- Body of an air pump inside a shoe wrap's heel. It also carries the wearer.
- Datum: the floor under the heel; y forward, z up. The heel is 114 mm wide and starts at y -58.
- Clamp ring below, at z 7, with ten 3.4 mm holes on 48 mm radii about y 10 and y 40. Heel plate above, at z 24. Foam sole from y 94.
- Rubber diaphragm, an oval about the same centres: fold at radius 35.5, 9 mm in radius inside and centred on z 15 when the piston is up, rim at 44 with a bead 2 mm wide and 2.5 mm high.
- Piston, when up: plate at z 15, an oval of 26.5 mm radius about the same centres; barrel to z 21.5 and 36 mm outside. It drops 13 mm. Its 33 mm bore needs a guide at y 25 and must be free to tilt. A 24 mm spring seats at z 22.
- M5 tube fitting and M5 intake valve, one a side, at x ±40, y 25, z 17. A cloth skirt covers the sides back from y 66; the intake must breathe.
- Loads: 1,000 N of weight; 3 bar.
- Wet, dusty floors. 120 a year, one shape for both feet.

Chamber, guide post, ports and ribs in 19.5 mm of height would need a costly mould with side slides. At 120 a year I print it in PA12 powder and paint it, because the bare surface is porous.

The chamber's roof follows piston and fold closely, so little air stays behind. It is 2 mm thick under ribs at 22 mm pitch; 3 bar bends it to about 11 MPa. Over the barrel's well, 39 mm wide, it has no ribs; there the bonded 1.5 mm heel plate makes it 3.5 mm thick, and 3 bar bends it to about 7 MPa. The 2 mm outer wall alone takes 1,000 N at about 1 MPa. The heel plate, bonded on top, closes the box.

A hollow post seats the spring. Only its rounded rim guides the piston, which can therefore tilt. The bead's groove is 1.7 mm deep, so the ring squeezes the rubber as ten M3 screws pull it up into brass inserts.

Both ports sit in bays inside the heel's outline. A 4 mm high groove in each side runs from the bay to y 71, 5 mm ahead of the skirt, so the intake breathes and drains there. The cup is symmetric, and fits either foot.

CAD program (CadQuery, mm):

```python
"""Pump cup. The roof of the air chamber, ribbed both ways inside the heel's wall. The heel plate closes it to a box."""

import math
import cadquery as cq

FRONT, BACK, RIGHT, LEFT = 1, -1, 1, -1
SIDES = (RIGHT, LEFT)
SOLE = (-58, 242, -57, 57, 3, 3)
PORT_D = 5
CAP_SCREW_D = 3
CAP_SCREW_L = 10
OUTSOLE_T, MIDSOLE_T, MIDSOLE_LAYERS, MIDSOLE_Y = 1.5, 12, 2, 94
TREADLE_T, PUMP_WALL, PUMP_RIB, RIB_PITCH = 1.5, 2, 1.2, 22
FOOTBED_Z = OUTSOLE_T + MIDSOLE_LAYERS * MIDSOLE_T
RIM_Z = FOOTBED_Z - TREADLE_T
PUMP_Y = 25
PUMP_SPAN = 30
FLANGE_R = 44
CUP_Z = 7
ROOF_Z = 15
PISTON_WALL = 1.5
FOLD_AT = 35.5
BEAD_W = 2
BEAD_GROOVE_W = 3.2
BEAD_GROOVE_H = 1.7
CUP_SCREW_R = 48
CUP_SCREWS = 10
BOSS_D = 10
INSERT_WALL = 0.5
PORT_INSERT_L = 7
INSERT_ROOM = 1
PUMP_PORT_X, PUMP_PORT_Z, PUMP_DUCT_D, PORT_BOSS_D, PORT_NOTCH = 40, 17, 3, 11, 13
AIRWAY_X, AIRWAY_H, AIRWAY_MOUTH = 52.5, 4, 5  # a groove in the cup's side: its bottom, its height, and how far it runs on past the upper's skirt
SPRING_D = 24
SPRING_Z = (4, 22)
SPRING_PLAY = 0.4
BARREL_BORE, BARREL_ROOM, POST_FLARE, POST_RIM_R, POST_PLAY = 33, 1.5, 1.2, 1.5, 0.5
UPPER_FRONT = 66


def arch(y0, y1, high, power):
    """Half of the sole's outline, from toe to heel."""
    turns = [(math.cos(k * math.pi / 200), round(math.sin(k * math.pi / 200), 9)) for k in range(201)]
    fine = [complex((y0 + y1) / 2 + (y1 - y0) / 2 * math.copysign(abs(c) ** (2 / power), c), high * s ** (2 / power)) for c, s in turns]
    run = [0]
    for a, b in zip(fine, fine[1:]):
        run.append(run[-1] + abs(b - a))
    points = [fine[0]]
    for k in range(1, 12):
        s = run[-1] * k / 12
        i = max(j for j, r in enumerate(run) if r <= s)
        points.append(fine[i] + (fine[i + 1] - fine[i]) * (s - run[i]) / (run[i + 1] - run[i]))
    points.append(fine[-1])
    ways = [cq.Vector(way * math.copysign(run[-1] / 12, high), 0, 0) for way in (1, -1)]
    return cq.Edge.makeSpline([cq.Vector(p.imag, p.real, 0) for p in points], tangents=ways, parameters=list(range(13)), scale=False)


def sole_block(z, inset=0, rear=SOLE[0] - 1, front=SOLE[1] + 1):
    """The sole's outline, filled from z up to the rim."""
    heel, toe, left, right, above, below = SOLE
    outline = cq.Wire.assembleEdges([
        arch(heel + inset, toe - inset, right - inset, above),
        arch(heel + inset, toe - inset, left + inset, below),
    ])
    span = (
        cq.Workplane("XY")
        .box(3 * right, front - rear, RIM_Z - z, centered=(True, False, False))
        .translate((0, rear, z))
    )
    return cq.Workplane("XY").add(outline).toPending().extrude(RIM_Z).intersect(span)


PUMP_CENTRES = {k: (0, PUMP_Y + k * PUMP_SPAN / 2, 0) for k in (BACK, FRONT)}
CUP_SCREW_SPOTS = [
    (x + k * CUP_SCREW_R * math.cos(2 * math.pi * i / (CUP_SCREWS - 2)),
     y + k * CUP_SCREW_R * math.sin(2 * math.pi * i / (CUP_SCREWS - 2)))
    for k, (x, y, z) in PUMP_CENTRES.items() for i in range(CUP_SCREWS // 2)
]
CUP_SCREW_Z = OUTSOLE_T + CAP_SCREW_D
PUMP_PORTS = [cq.Plane((side * PUMP_PORT_X, PUMP_Y, PUMP_PORT_Z), (0, 1, 0), (side, 0, 0)) for side in SIDES]  # the outer takes the tube, the inner the intake


def oval(section):
    """The solid that a half section (r, z) gives, carried round both centres."""
    solid = None
    for k, centre in PUMP_CENTRES.items():
        plane = cq.Plane(centre, (k, 0, 0), (0, -k, 0))
        end = cq.Workplane(plane).placeSketch(section).revolve(180, (0, 0, 0), (0, 1, 0))
        side = cq.Workplane(plane).placeSketch(section).extrude(PUMP_SPAN)
        half = end.union(side)
        solid = half if solid is None else solid.union(half)
    return solid


def dish(grow):
    """The room under the cup's roof. Piston and fold all but fill it, so little air stays behind."""
    radius = ROOF_Z - CUP_Z - grow
    slant = radius * math.sqrt(0.5)
    section = (
        cq.Sketch()
        .segment((0, 0), (FOLD_AT, 0))
        .segment((FOLD_AT, ROOF_Z - radius))
        .arc((FOLD_AT - slant, ROOF_Z - slant), (FOLD_AT - radius, ROOF_Z))
    )
    if grow:
        section = section.segment((FOLD_AT - radius, ROOF_Z + grow))
    return oval(section.segment((0, ROOF_Z + grow)).close().assemble())


floor = CUP_Z + BEAD_GROOVE_H + TREADLE_T
outside, room = sole_block(CUP_Z, front=MIDSOLE_Y), sole_block(floor, PUMP_WALL, front=MIDSOLE_Y - PUMP_WALL)
chamber, roof = dish(0), dish(PUMP_WALL)
well, rim = BARREL_BORE / 2 + PISTON_WALL + BARREL_ROOM, (BARREL_BORE - POST_PLAY) / 2 - POST_RIM_R
seat, mouth, airway = SPRING_D / 2 + SPRING_PLAY, SPRING_Z[0] + POST_PLAY, UPPER_FRONT + AIRWAY_MOUTH - PUMP_Y

ribs = (
    cq.Workplane("XY", origin=(0, PUMP_Y, floor))
    .rarray(RIB_PITCH, 1, 3, 1)
    .rect(PUMP_RIB, 2 * MIDSOLE_Y)
    .extrude(RIM_Z)
    .rarray(1, RIB_PITCH, 1, 5)
    .rect(2 * MIDSOLE_Y, PUMP_RIB)
    .extrude(RIM_Z)
    .rarray(2 * (PUMP_PORT_X + PORT_NOTCH), 1, 2, 1)
    .rect(2 * (PORT_NOTCH + PUMP_WALL), PORT_NOTCH + 2 * PUMP_WALL)
    .extrude(RIM_Z)
    .pushPoints([(side * (AIRWAY_X + PORT_NOTCH), (airway + PUMP_WALL) / 2) for side in SIDES])
    .rect(2 * (PORT_NOTCH + PUMP_WALL), airway + PUMP_WALL)
    .extrude(RIM_Z)
)
cup = (
    outside.cut(room.cut(ribs))
    .union(roof.intersect(outside))
    .union(cq.Workplane("XY", origin=(0, PUMP_Y, ROOF_Z)).circle(well + PUMP_WALL).extrude(RIM_Z - ROOF_Z))
    .union(cq.Workplane("XY", origin=(0, 0, CUP_Z)).pushPoints(CUP_SCREW_SPOTS).circle(BOSS_D / 2).extrude(CAP_SCREW_L))
)
for port in PUMP_PORTS:
    cup = cup.union(cq.Workplane(port).circle(PORT_BOSS_D / 2).extrude(-PORT_NOTCH))
    cup = cup.union(cq.Workplane(port).circle(PUMP_DUCT_D / 2 + PUMP_WALL).extrude(-PUMP_PORT_X))
cup = cup.union(
    cq.Workplane("XY", origin=(0, PUMP_Y, CUP_Z))
    .rect(2 * PUMP_PORT_X, RIB_PITCH)
    .extrude(PUMP_PORT_Z - CUP_Z - PUMP_WALL)
)

cup = cup.cut(chamber).cut(cq.Workplane("XY", origin=(0, PUMP_Y, 0)).circle(well).extrude(SPRING_Z[1]))
groove_outer = 2 * FLANGE_R - BEAD_W + BEAD_GROOVE_W
groove_inner = 2 * FLANGE_R - BEAD_W - BEAD_GROOVE_W
cup = cup.cut(
    cq.Workplane("XY", origin=(0, PUMP_Y, CUP_Z))
    .slot2D(PUMP_SPAN + groove_outer, groove_outer, 90)
    .slot2D(PUMP_SPAN + groove_inner, groove_inner, 90)
    .extrude(BEAD_GROOVE_H)
)
cup = cup.cut(
    cq.Workplane("XY", origin=(0, 0, CUP_Z))
    .pushPoints(CUP_SCREW_SPOTS)
    .circle(CAP_SCREW_D / 2 + INSERT_WALL)
    .extrude(CUP_SCREW_Z + CAP_SCREW_L + INSERT_ROOM - CUP_Z)
)
# bays that shelter fitting and intake
cup = cup.cut(
    cq.Workplane("XY", origin=(0, PUMP_Y, floor))
    .rarray(2 * (PUMP_PORT_X + PORT_NOTCH), 1, 2, 1)
    .rect(2 * PORT_NOTCH, PORT_NOTCH)
    .extrude(RIM_Z)
)
# airways under the skirt, by which the bays breathe and drain
cup = cup.cut(
    cq.Workplane("XY", origin=(0, PUMP_Y, floor))
    .pushPoints([(side * (AIRWAY_X + PORT_NOTCH), airway / 2) for side in SIDES])
    .rect(2 * PORT_NOTCH, airway)
    .extrude(AIRWAY_H)
)
for port in PUMP_PORTS:
    cup = cup.cut(cq.Workplane(port).circle(PORT_D / 2 + INSERT_WALL).extrude(-(PORT_INSERT_L + INSERT_ROOM)))
    cup = cup.cut(cq.Workplane(port).circle(PUMP_DUCT_D / 2).extrude(-PUMP_PORT_X))
# the duct is open along the whole roof, so the piston can't shut it
cup = cup.cut(
    cq.Workplane("XY", origin=(0, PUMP_Y, ROOF_Z))
    .rect(2 * (FOLD_AT - ROOF_Z + CUP_Z), PUMP_WALL)
    .extrude(PUMP_PORT_Z - ROOF_Z)
)

# the hollow post that seats the spring and guides the piston
post = (
    cq.Sketch()
    .polygon([
        (0, SPRING_Z[1]),
        (0, mouth),
        (rim, mouth),
        (seat + PUMP_WALL + POST_FLARE, mouth + POST_RIM_R),
        (seat + PUMP_WALL, SPRING_Z[1]),
        (0, SPRING_Z[1]),
    ])
    .push([(rim, mouth + POST_RIM_R)])
    .circle(POST_RIM_R)
    .reset()
    .polygon([(0, SPRING_Z[1]), (0, mouth), (seat + POST_FLARE, mouth), (seat, SPRING_Z[1]), (0, SPRING_Z[1])], mode="s")
    .clean()
)
cup = cup.union(
    cq.Workplane("XZ", origin=(0, PUMP_Y, 0)).placeSketch(post).revolve(360, (0, 0, 0), (0, 1, 0))
)

result = cup
```
